- Turns the disc of a DN150 water valve and holds it against the flow. Heights are from the pipe's centre line.
- Disc hub, -75.2 to 75.2 mm: 18 mm bore to 25, 22.5 mm bore to 32, 18.02 mm square to 58 with corners rounded to 22 mm, 22 mm bore above.
- Bushes: 18 mm bore at -106 to -86; 22 mm bore at 86 to 106 and 179.5 to 199.5. Blind hole below, floor at -120.
- It goes in from above, through an O-ring at 201.5 and tight rubber at ±(74 to 85).
- Support washer's top 205.5; fixed retainer's underside 207. Pressure must not drive the stem out.
- Actuator: 17 mm square, ending at 229; joint face at 210, socket's mouth at 213.
- Loads: 15.25 kN from each end of the disc, and 125 N m.
- The disc's direction must show with the actuator off.
- 3,000 a year, in water up to 110 °C.

One bar runs right through the disc, so no fastening sits in the water. It enters from above, so its sizes grow upwards: 17.94 mm, a square 17.96 mm across, then 21.96 mm. The lower journal therefore passes through the disc's socket.

- **Strength:** at the hub's lower mouth it bends under 15.25 kN × 20.8 mm = 317 N m, which is 560 N/mm² on 17.94 mm. Aged 17-4PH yields near 860; annealed 304, near 200, would bend.
- **Top square:** 16.96 mm across. 125 N m twists it to about 125,000 / (0.208 × 16.96³) = 123 N/mm².
- **Seals:** 20° slopes at the lower end, at the step and where the disc's square runs out ease it through rubber.
- **Blow-out:** a groove of 21 mm diameter, 1.3 mm wide, starts at 205.5 mm. Its circlip is caught under the retainer.
- **Mark:** a slot 2 mm wide and 1 mm deep across the top lies along the disc.

It is turned from bar, then the squares and the slot are milled.

The part in OpenSCAD (millimetres):

```openscad
// Stem.

$fn = 96;
eps = 0.01;

NECK_TOP = 210;
SQUARE = 17;
SQUARE_H = 19;
STEM_D = 22;
PIVOT_D = 18;
PIVOT_BUSH_Z = -106;
DRIVE_Z0 = 32;
DRIVE_Z1 = 58;
THRUST_Z = 203.5;
THRUST_T = 2;
LEAD_IN = 5.5;       // 20 degree slopes ease the stem through its seals
STEM_MARK = [2, 1];  // a groove in its end lies along the disc: width, depth
STEM_END = PIVOT_BUSH_Z - LEAD_IN - 1;
STEM_TOP = NECK_TOP + SQUARE_H;
STEM_CLIP_Z = THRUST_Z + THRUST_T;
STEM_R = (STEM_D - 0.04) / 2;
PIVOT_R = (PIVOT_D - 0.06) / 2;

// from the axis, and where they run out
DISC_FLAT = [(PIVOT_D - 0.04) / 2, DRIVE_Z1 + 2];
TOP_FLAT = [(SQUARE - 0.04) / 2, NECK_TOP + 2];
RUN_OUT_R = 4;

CLIP_D = 21;
CLIP_W = 1.3;
EDGE = 1;

// (radius, height) points
STEM = [
    [0, STEM_END],
    [PIVOT_R - 2, STEM_END],
    [PIVOT_R, STEM_END + LEAD_IN],
    [PIVOT_R, DRIVE_Z0 - LEAD_IN],
    [STEM_R, DRIVE_Z0],
    [STEM_R, STEM_CLIP_Z],
    [CLIP_D / 2, STEM_CLIP_Z],
    [CLIP_D / 2, STEM_CLIP_Z + CLIP_W],
    [STEM_R, STEM_CLIP_Z + CLIP_W],
    [STEM_R, STEM_TOP - EDGE],
    [STEM_R - EDGE, STEM_TOP],
    [0, STEM_TOP]
];

// Points of an arc about c, from angle a0 to a1.
function arc(c, r, a0, a1, n = 24) =
    [for (i = [0 : n]) let (a = a0 + (a1 - a0) * i / n) c + r * [cos(a), sin(a)]];

// Section of the cut beside the disc's drive, with a rounded run-out.
module disc_flat() {
    x = DISC_FLAT[0];
    z = DISC_FLAT[1];
    slope = atan2(4, 2 * LEAD_IN);
    centre = [x + RUN_OUT_R, z - RUN_OUT_R * tan(slope / 2)];
    polygon(concat(
        [[x, 0]],
        arc(centre, RUN_OUT_R, 180, 180 - slope),
        [[x + 4, z + 2 * LEAD_IN], [x + 4, 0]]
    ));
}

// Section of the cut beside the top square, with a rounded run-out.
module top_flat() {
    x = TOP_FLAT[0];
    z = TOP_FLAT[1];
    polygon(concat(
        [[x, STEM_TOP + eps]],
        arc([x + RUN_OUT_R, z], RUN_OUT_R, 180, 270),
        [[STEM_D, z - RUN_OUT_R], [STEM_D, STEM_TOP + eps]]
    ));
}

// Four cuts around the axis, from a (radius, height) section.
module four_flats() {
    for (a = [0 : 90 : 270])
        rotate([0, 0, a])
            rotate([90, 0, 0])
                linear_extrude(height = STEM_D, center = true)
                    children();
}

difference() {
    rotate_extrude() polygon(STEM);
    four_flats() disc_flat();
    four_flats() top_flat();
    translate([0, 0, STEM_TOP])
        cube([STEM_D, STEM_MARK[0], 2 * STEM_MARK[1]], center = true);
}
```
